The turning frame of a heavy robot stands on the first reducer and carries the lower arm and its spring balancer. Datum: turning axis at x = y = 0, top of the floor plate at z = 0, x forward, y left; mm.

- Reducer 1 below: flange face z = 280, 430 wide, 316 spigot, 23 M12 on 399. Its motor stands at y = 170, face z = 360. A 110 mm cable tube rises through the reducer's middle, in a 130 mm seal.
- Arm axis: x = 410, z = 780. Reducer 2: body 368, flange face y = 80, 24 M12 on 399. Opposite, an 80 mm support shaft, y = -466 to -390.
- The arm's fork swings between y = -345 and 10. Its buffers, 260 from the arm axis, meet a stop on the frame at 66° back and 86° forward of upright.
- Balancer: 386 wide about y = -218, trunnions at x = -381, z = 646, in bolted brackets; it pushes them forward with up to 94 kN.
- Stop pin: 12 mm pivot 270 from the turning axis, at 240° from x toward y, z = 296.
- Sync post on the base: 66 mm radially by 30, 270 from the turning axis at 60°, top z = 240. The stop pin meets it half a turn from zero; at zero a 6 mm gauge pin, 290 from the axis, lines the frame up with it.
- Arm torque 22.5 kNm peak; tipping moment 50 kNm.
- Oil and cables pass inside; shop dust and coolant outside.
- 400 a year.

Two walls, a floor and a gear chamber have to hold two reducers and a balancer in line. One ductile iron sand casting does this without joints, and 400 a year pays for its core package. Most machined faces carry 4 mm of stock, and all are reached from five sides. Only the stop pin's pivot hole is drilled from a sixth, 30° from the right side toward the rear.

The walls are 44 and 48 mm thick and stand on either side of the balancer. They end in milled faces at x = -269, in front of the trunnions. The 94 kN therefore presses the brackets onto the walls and doesn't pull on their screws.

A 580 mm disc surrounds reducer 2. A groove evens out its thickness, and a 70 mm bridge across the groove lets a riser feed the iron round the bore. The right ear ends in a 136 mm boss, which leaves 28 mm round the support shaft. Between ear and disc the fork has 10 and 5 mm of room.

A 45 mm deep chamber above reducer 1 holds its gears. The stop pin hangs in a pocket between two milled bosses, and the pocket's slanted walls back it.

The model, in FreeCAD:

```python
"""Frame."""

import math
import FreeCAD as App
import Part
from FreeCAD import Vector


def polar(radius, angle, at=(0, 0)):
    return at[0] + radius * math.cos(math.radians(angle)), at[1] + radius * math.sin(math.radians(angle))


def bolt_circle(d, count, start=0.0, at=(0, 0)):
    return tuple(polar(d / 2, start + 360 * k / count, at) for k in range(count))


def grid(us, vs):
    return tuple((u, v) for u in us for v in vs)


def moved(points, at=(0, 0), angle=0):
    return tuple(polar(math.hypot(u, v), math.degrees(math.atan2(v, u)) + angle, at) for u, v in points)


STOCK = 4  # on machined faces of castings
PRESS = 0.03
PLAY = 0.06
LEAD_IN = 1
PITCH = {6: 1, 12: 1.75, 14: 1.5, 16: 2}  # coarse, but for the oil plugs' M14
DRILL_POINT = 118
GAUGE_PIN = 6  # each axis has two reamed holes for it, one on each link, which line up at zero
SHOULDER = (410, 780)
MOTOR_CIRCLE, MOTOR_PILOT = 200, 66
REDUCER_LENGTH, REDUCER_BODY, REDUCER_FLANGE, REDUCER_FLANGE_FROM = 133, 368, 430, 76
CASE_CIRCLE, CASE_SCREWS = 399, 24
REDUCER_SPIGOT_D = 316
OIL_PLUG = 14  # DIN 908
CABLE_TUBE_D = 110
CHAMBER = 45  # depth of the gear chamber behind a hollow reducer
DECK = 80  # from a hollow reducer to its motor
MAIN_CENTRES = 2.5 * (22 + 114) / 2  # module, teeth of the pinion and of the centre wheel
PINION_ROOM, PINION_LIP = 72, 7  # the lip keeps the O-ring's bore whole
TUBE_SEAL_D, TUBE_SEAL_WIDTH = 130, 12
CLAMP_SCREWS = 33  # DIN 3015-1: screw centres

BASE_SEAT = 147
SYNC_LEVEL = 170
STOP_RADIUS, STOP_ANGLE = 270, 60  # of the sync post; the frame's stop pin hangs opposite
SYNC = App.Placement(Vector(*polar(STOP_RADIUS, STOP_ANGLE), SYNC_LEVEL), App.Rotation(Vector(0, 0, 1), STOP_ANGLE))
SYNC_WIDTH, SYNC_TOP = 30, 120
SYNC_MARK = (20, 0)
FRAME_SEAT = BASE_SEAT + REDUCER_LENGTH
FRAME_DECK = FRAME_SEAT + DECK
SKIRT_BORE, SKIRT_D, SKIRT_WIDTH = 436, 460, 65
HUB_LUGS = 24
MOTOR_1 = (0, MAIN_CENTRES)
BOWL_Y = -65
BOWL = ((0, 372), (300, 372), (415, 398), (532, 498), (585, 552), (646, 655), (800, 1000), (0, 1000))
RIGHT_WALL, RIGHT_EAR, LEFT_TAIL, LEFT_WALL, LEFT_DISC = (-460, -412), (-425, -355), (-24, 24), (31, 75), (15, 97)
LEFT_DISC_D, FEED_BRIDGE = 580, 70  # the bridge feeds the ring round reducer 2 from a riser on the disc
WALL_END, EAR_RADIUS, BOSS_D, BOSS_Y = -269, 122, 136, -466
WALL_TOP = ((WALL_END, 757), (-230, 763), (-100, 772), (26, 786), (155, 812), (250, 838), (350, 878))
WALL_HEEL = ((-169, 360), (-169, 453), (-175, 493), (-200, 510), (-233, 518), (WALL_END, 524))
TONGUE = ((240, 819), (308, 828), (380, 800), (380, 740), (240, 665))
TROUGH_FLOOR = ((-300, 425), (100, 425), (345, 452), (370, 473), (800, 473))
STOP_LUG, STOP_LUG_Z = ((-215, -230), (-150, -285), (-54, -285), (-54, -200), (-150, -150), (-175, -140)), (246, 315)
# the pivot of the stop pin, x outward
STOP = App.Placement(Vector(*polar(STOP_RADIUS, STOP_ANGLE + 180), 296), App.Rotation(Vector(0, 0, 1), STOP_ANGLE + 180))
STOP_PIN_D, STOP_PIN_END, STOP_PIVOT, STOP_SWING = 24, -82, 12, 35
STOP_HEAD, STOP_POCKET, STOP_DOWEL = 27, 34, -36  # the cast cheeks stand 3.5 clear of the head; start of the dowel
STOP_BOSS, STOP_GAP = 24, STOP_HEAD + 1  # the head runs between two bosses, which are milled
STOP_SLOT_Z = tuple(STOP.Base.z + side * (STOP_BOSS / 2 + 2) for side in (-1, 1))
STOP_BLOCK = ((224, 310), (191, 204), -44)  # of axis 2, on the left disc: radii, angles, y
ZERO_2 = polar(258, 104, SHOULDER)
REDUCER_2_Y = 4
FLANGE_2_Y = REDUCER_2_Y + REDUCER_FLANGE_FROM
SUPPORT_D = 80
FLOOR_CLAMP, SHELF_CLAMP, FRAME_CLAMP_Z = ((175, -70), -15), ((225, 150), 40), 445  # place, direction
TRUNNION_Z = 646
BRACKET_SCREWS = 93
BRACKET_YS = (sum(RIGHT_WALL) / 2, sum(LEFT_TAIL) / 2)

ACROSS = {"x": App.Rotation(Vector(1, 1, 1), 120), "y": App.Rotation(Vector(1, 0, 0), 90), "z": App.Rotation()}


def clamp_points(at, angle):
    return bolt_circle(CLAMP_SCREWS, 2, angle - 90, at)


def motor_points(at):
    return bolt_circle(MOTOR_CIRCLE, 4, 45, at)


def spot(axis, level, at=(0, 0)):
    u, v = at
    return Vector(*{"x": (level, u, v), "y": (u, level, v), "z": (u, v, level)}[axis])


def shape(points, corner=0):
    """A flat face; the corners to round must be square."""
    points = [Vector(u, v, 0) for u, v in points]
    if not corner:
        return Part.Face(Part.makePolygon([*points, points[0]]))
    arcs = []
    for before, point, after in zip(points[-1:] + points[:-1], points, points[1:] + points[:1]):
        back = (before - point).normalize() * corner
        ahead = (after - point).normalize() * corner
        arcs.append((point + back, point + (back + ahead) * (1 - math.sqrt(0.5)), point + ahead))
    edges = []
    for arc, following in zip(arcs, arcs[1:] + arcs[:1]):
        edges += [Part.Arc(*arc).toShape(), Part.LineSegment(arc[2], following[0]).toShape()]
    return Part.Face(Part.Wire(edges))


def span(us, vs, corner=0):
    return shape(((us[0], vs[0]), (us[1], vs[0]), (us[1], vs[1]), (us[0], vs[1])), corner)


def oblong(size, at=(0, 0), corner=0, angle=0):
    w, h = size[0] / 2, size[1] / 2
    return shape(moved(((-w, -h), (w, -h), (w, h), (-w, h)), at, angle), corner)


def prism(axis, face, start, end):
    """Extrudes a face along an axis, from one level to another."""
    place = App.Placement(spot(axis, start), ACROSS[axis])
    return face.transformed(place.toMatrix()).extrude(spot(axis, end - start))


def drum(axis, d, start, end, at=(0, 0)):
    return Part.makeCylinder(d / 2, end - start, spot(axis, start, at), spot(axis, 1))


def turned(profile, axis="z", at=(0, 0), start=0):
    """Revolves a profile of (radius, level) about an axis, from a start angle."""
    points = [spot(axis, level, polar(radius, start, at)) for radius, level in profile]
    return Part.Face(Part.makePolygon([*points, points[0]])).revolve(spot(axis, 0, at), spot(axis, 1), 360)


def drill(way, level, points, d, depth, kind, sink=None):
    """Drilled, counterbored, reamed and tapped holes; blind ones end in the drill's point."""
    r = d / 2
    mouth = [(sink[0] / 2, 0), (sink[0] / 2, -sink[1]), (r, -sink[1])] if sink else [(r, 0)]
    if kind == "tap":
        core, deep = round(d - PITCH[d] + 0.01, 1), depth + 3 * PITCH[d]
        floor = [(core / 2, -depth), (core / 2, -deep)]
    elif kind == "ream":
        core, deep = round(d) - 0.3, depth
        floor = [(core / 2, -depth)]
    else:
        core, deep = 0, depth
        floor = []
    point = core / 2 / math.tan(math.radians(DRILL_POINT / 2))
    sign = 1 if way[0] == "+" else -1
    profile = [(0, 0), *mouth, (r, -depth), *floor, (0, -deep - point)]
    return [turned([(u, level + sign * v) for u, v in profile], way[1], at) for at in points]


def machine(way, level, at, d, height, fit=False):
    """Milled faces and round seats; a seat that fits has a lead-in."""
    sign = 1 if way[0] == "+" else -1
    top = level + sign * height
    r = d / 2
    mouth = ((r, top - sign * LEAD_IN), (r + LEAD_IN, top)) if fit else ((r, top),)
    return turned(((0, level), (r, level), *mouth, (0, top)), way[1], at)


def cored_pilot(axis, d, start, mouth, at):
    """A cored hole whose cast cone stays as the lead-in when it is bored."""
    return turned(((0, start), (d / 2 - STOCK, start), (d / 2 - STOCK, mouth - STOCK - LEAD_IN), (d / 2 + LEAD_IN, mouth), (0, mouth)), axis, at)


def frame_side():
    """A wall seen from the side: hollow top edge, round ear, heel at the rear."""
    x, z = SHOULDER
    ear, corner = Vector(x, z - 10, 0), Vector(x + EAR_RADIUS, z, 0)
    points = [Vector(u, v, 0) for u, v in WALL_TOP]
    top = Part.BSplineCurve()
    top.interpolate(points[1:])
    # the ear's arc rises from the slope between the top edge and the front corner
    slope = (corner - points[-1]).normalize()
    middle = points[-1] + slope * slope.dot(ear - points[-1])
    half = slope * math.sqrt(EAR_RADIUS ** 2 - (middle - ear).Length ** 2)
    rest = Part.makePolygon([
        middle + half, corner, Vector(x + EAR_RADIUS, WALL_HEEL[0][1], 0),
        *(Vector(u, v, 0) for u, v in WALL_HEEL),
        Vector(WALL_END - STOCK, WALL_HEEL[-1][1], 0), Vector(WALL_END - STOCK, WALL_TOP[0][1], 0), *points[:2],
    ])
    return Part.Face(Part.Wire([
        top.toShape(),
        Part.LineSegment(points[-1], middle - half).toShape(),
        Part.Arc(middle - half, ear + Vector(0, EAR_RADIUS, 0), middle + half).toShape(),
        *rest.Edges,
    ]))


def stop_pocket():
    """Its slanted walls back the stop pin"""
    low, high = moved(((STOP_PIN_D / 2, STOP_PIN_END), (STOP_PIN_D / 2, -23)), angle=STOP_SWING)
    side = (low, high, (high[0], 20))
    return shape((*side, *((-u, v) for u, v in side[::-1])))


def stop_slot():
    """What the cutter sweeps between the stop pin's bosses."""
    return oblong((STOP_GAP, STOP_BOSS + 19), polar(STOP_RADIUS, STOP_ANGLE + 180), 9, STOP_ANGLE)


def frame_casting():
    rear = WALL_END - 10
    outside = ((rear, RIGHT_WALL[0] + 2), (-230, RIGHT_WALL[0]), (250, RIGHT_WALL[0]), (272, -454), (290, -432), (312, RIGHT_EAR[0]), (800, RIGHT_EAR[0]),
               (800, LEFT_WALL[1]), (-165, LEFT_WALL[1]), (-216, LEFT_TAIL[1]), (rear, LEFT_TAIL[1]))
    inside = ((rear - 1, RIGHT_WALL[1]), (235, RIGHT_WALL[1]), (295, RIGHT_EAR[1]), (801, RIGHT_EAR[1]),
              (801, LEFT_DISC[0]), (115, LEFT_DISC[0]), (95, LEFT_WALL[0]), (-148, LEFT_WALL[0]), (-204, LEFT_TAIL[0]), (rear - 1, LEFT_TAIL[0]))
    trough = prism("z", shape(inside), 400, 1100)
    trough = trough.common(prism("y", shape((*TROUGH_FLOOR, (800, 1100), (-300, 1100))), -500, 100))

    frame = prism("y", frame_side(), RIGHT_WALL[0] - 1, LEFT_DISC[1] + 1)
    frame = frame.fuse(prism("y", shape(((400, 360), (680, 360), (680, 780), (400, 780))), *LEFT_DISC))
    frame = frame.common(prism("z", shape(outside), 300, 1100))
    frame = frame.common(turned(BOWL, at=(0, BOWL_Y), start=180))
    frame = frame.cut(prism("x", shape(((-470, 463), (-352, 360), (-470, 360))), rear, 400))  # bevel under the right wall
    frame = frame.cut(trough)

    (near, far), (first, last), y = STOP_BLOCK
    block = [polar(near, first, SHOULDER), polar(far, first, SHOULDER), polar(far, last, SHOULDER), polar(near, last, SHOULDER)]
    frame = frame.fuse([
        prism("y", shape(TONGUE), RIGHT_WALL[0], RIGHT_EAR[0] + 5),
        drum("y", BOSS_D, BOSS_Y - STOCK, RIGHT_EAR[0] + 5, SHOULDER),
        drum("y", LEFT_DISC_D, *LEFT_DISC, SHOULDER),
        prism("y", shape(block), y, LEFT_DISC[0] + 5),
    ])

    # hub over reducer 1, with its skirt, screw lugs, stop lug and tab
    bottom = FRAME_SEAT - SKIRT_WIDTH
    hub = ((0, bottom), (SKIRT_D / 2, bottom), (SKIRT_D / 2, 263), (SKIRT_D / 2 - 3, 264), (SKIRT_D / 2 - 3, 380), (0, 380))
    lugs = []
    for k in range(HUB_LUGS):
        angle = 360 * k / HUB_LUGS
        lugs.append(prism("z", oblong((30, 38), polar(224, angle), angle=angle), FRAME_SEAT + 2, FRAME_DECK - 2))
    frame = frame.fuse([
        turned(hub, start=STOP_ANGLE + 180),
        *lugs,
        prism("z", oblong((92, 30), (0, -225)), FRAME_SEAT + 1, FRAME_DECK - 3),
        prism("z", shape(STOP_LUG), *STOP_LUG_Z),
    ])
    frame = frame.cut(prism("x", stop_pocket(), -STOP_POCKET / 2, STOP_POCKET / 2).transformed(STOP.toMatrix()))
    bosses = []
    for side in (-1, 1):
        start, end = sorted((side * (STOP_GAP / 2 - STOCK), side * (STOP_POCKET / 2 + 1)))
        bosses.append(drum("x", STOP_BOSS, start, end).transformed(STOP.toMatrix()))
    sync = prism("z", span((-55, SYNC_MARK[0] + GAUGE_PIN), (-SYNC_WIDTH / 2, SYNC_WIDTH / 2)), STOP_LUG_Z[0] - SYNC_LEVEL, SYNC_TOP)
    frame = frame.fuse([*bosses, sync.transformed(SYNC.toMatrix())])
    frame = frame.cut(prism("z", span((-260, 260), (LEFT_WALL[1], 300)), FRAME_DECK - 2, 381))
    frame = frame.cut(prism("x", shape(((-411, 760), (-411, 812), (-449, 812), (-449, 779))), -25, 102))  # lets the arm run into its rear damper

    # pockets that even out the walls
    ring = drum("y", 544, 55, LEFT_DISC[1], SHOULDER).cut([
        drum("y", 468, 55, LEFT_DISC[1], SHOULDER),
        prism("y", oblong((FEED_BRIDGE, LEFT_DISC_D / 2), polar(LEFT_DISC_D / 4, 90, SHOULDER)), 55, LEFT_DISC[1]),
    ])
    frame = frame.cut(ring)
    frame = frame.cut(prism("y", span((255, 348), (700, 815), 15), RIGHT_WALL[1], RIGHT_EAR[1]))
    frame = frame.cut(prism("z", span((100, 320), (-310, -5), 25), 412, 470))

    # motor pad, cable well, window and clamp bosses
    frame = frame.fuse(prism("z", oblong((190, 190), MOTOR_1, 24), FRAME_DECK - 42, FRAME_DECK - 2))
    well = drum("z", 2 * 186, FRAME_DECK - 2, 460)
    well = well.common(prism("z", span((-148, 200), (-200, LEFT_DISC[0] - 5)), FRAME_DECK - 2, 460))
    frame = frame.cut(well)
    window = ((-62, FRAME_DECK - 2), (62, FRAME_DECK - 2), (100, 436), (185, 436), (185, 492), (-20, 492), (-62, 450))
    frame = frame.cut(prism("y", shape(window), 0, LEFT_WALL[1] + 1))
    frame = frame.fuse([
        prism("z", oblong((44, 76), FLOOR_CLAMP[0], 8, FLOOR_CLAMP[1]), 350, FRAME_CLAMP_Z),
        prism("z", span((186, 268), (60, 192), 12), FRAME_CLAMP_Z - 26, FRAME_CLAMP_Z),
    ])
    frame = frame.cut(drum("z", SKIRT_BORE, bottom, FRAME_SEAT - STOCK))

    # the cored room for centre wheel and pinion behind the hollow reducer, and the motor's four bosses
    frame = frame.fuse([drum("z", 34, FRAME_DECK - 10, FRAME_DECK + STOCK, at) for at in motor_points(MOTOR_1)])
    for core in (
        drum("z", REDUCER_SPIGOT_D - 2 * STOCK, FRAME_SEAT - STOCK, FRAME_SEAT + CHAMBER),
        drum("z", PINION_ROOM, FRAME_SEAT + PINION_LIP, FRAME_SEAT + CHAMBER, MOTOR_1),
        cored_pilot("z", MOTOR_PILOT, FRAME_SEAT + CHAMBER - 1, FRAME_DECK - 2, MOTOR_1),
        drum("z", CABLE_TUBE_D + 8, FRAME_SEAT, FRAME_DECK + 2),
        drum("z", 356, FRAME_SEAT + 14, FRAME_SEAT + CHAMBER),
        turned(((0, 14), (245, 14), (228, 45), (REDUCER_BODY / 2 - STOCK, 45), (REDUCER_BODY / 2 - STOCK, 100), (0, 100)), "y", SHOULDER),
        drum("y", SUPPORT_D - 2 * STOCK, BOSS_Y - 5, RIGHT_EAR[1], SHOULDER),
        drum("y", SUPPORT_D + 6, BOSS_Y + 75, RIGHT_EAR[1] + 1, SHOULDER),
    ):
        frame = frame.cut(core)
    return frame.removeSplitter()


frame = frame_casting()

# flange face, spigot bore, seal seat and motor bore of reducer 1, then the seats of axis 2 and the wall ends
for cut in (
    machine("-z", FRAME_SEAT, (0, 0), REDUCER_FLANGE + 2, STOCK),
    machine("-z", FRAME_SEAT + 8, (0, 0), REDUCER_SPIGOT_D + PLAY, 8, True),
    machine("-z", FRAME_SEAT + CHAMBER + TUBE_SEAL_WIDTH, (0, 0), TUBE_SEAL_D, TUBE_SEAL_WIDTH, True),
    machine("+z", FRAME_SEAT + CHAMBER - 1, MOTOR_1, MOTOR_PILOT + PLAY, DECK - CHAMBER - 1),
    machine("+y", FLANGE_2_Y, SHOULDER, REDUCER_FLANGE + 4, LEFT_DISC[1] - FLANGE_2_Y),
    machine("+y", 44, SHOULDER, REDUCER_BODY + PLAY, FLANGE_2_Y - 44, True),
    machine("-y", BOSS_Y, SHOULDER, BOSS_D + 4, STOCK),
    machine("-y", BOSS_Y + 76, SHOULDER, SUPPORT_D, 76, True),
    *(prism("x", oblong((70, 260), (y, 640)), WALL_END, WALL_END - STOCK - 1) for y in BRACKET_YS),
    prism("z", stop_slot(), *STOP_SLOT_Z),
):
    frame = frame.cut(cut)

reducer_1 = drill("-z", FRAME_SEAT, bolt_circle(CASE_CIRCLE, CASE_SCREWS, 90)[1:], 12, 25, "tap")
motor = drill("+z", FRAME_DECK + STOCK, motor_points(MOTOR_1), 12, 23 + STOCK, "tap", (46, STOCK))
reducer_2 = drill("+y", FLANGE_2_Y, bolt_circle(CASE_CIRCLE, CASE_SCREWS, at=SHOULDER), 12, 26, "tap")
brackets = drill("-x", WALL_END, grid(BRACKET_YS, [TRUNNION_Z - BRACKET_SCREWS, TRUNNION_Z + BRACKET_SCREWS]), 16, 32, "tap")
floor_clamp = drill("+z", FRAME_CLAMP_Z, clamp_points(*FLOOR_CLAMP), 6, 14, "tap")
shelf_clamp = drill("+z", FRAME_CLAMP_Z, clamp_points(*SHELF_CLAMP), 6, 14, "tap")
oil = drill("+z", FRAME_DECK - 2, ((-70, -100),), OIL_PLUG, DECK - CHAMBER - 2, "tap through", (28, 2))
stop = [tool.transformed(STOP.toMatrix()) for tool in drill("+x", 52, ((0, 0),), STOP_PIVOT - PRESS, 52 - STOP_DOWEL, "ream")]
zero_1 = [tool.transformed(SYNC.toMatrix()) for tool in drill("+z", SYNC_TOP, (SYNC_MARK,), GAUGE_PIN, 44, "ream through")]
zero_2 = drill("+y", 55, (ZERO_2,), GAUGE_PIN, 55 - LEFT_DISC[0], "ream through")
for holes in (reducer_1, motor, reducer_2, brackets, floor_clamp, shelf_clamp, oil, stop, zero_1, zero_2):
    frame = frame.cut(holes)

result = frame.removeSplitter()
Part.show(result)
```
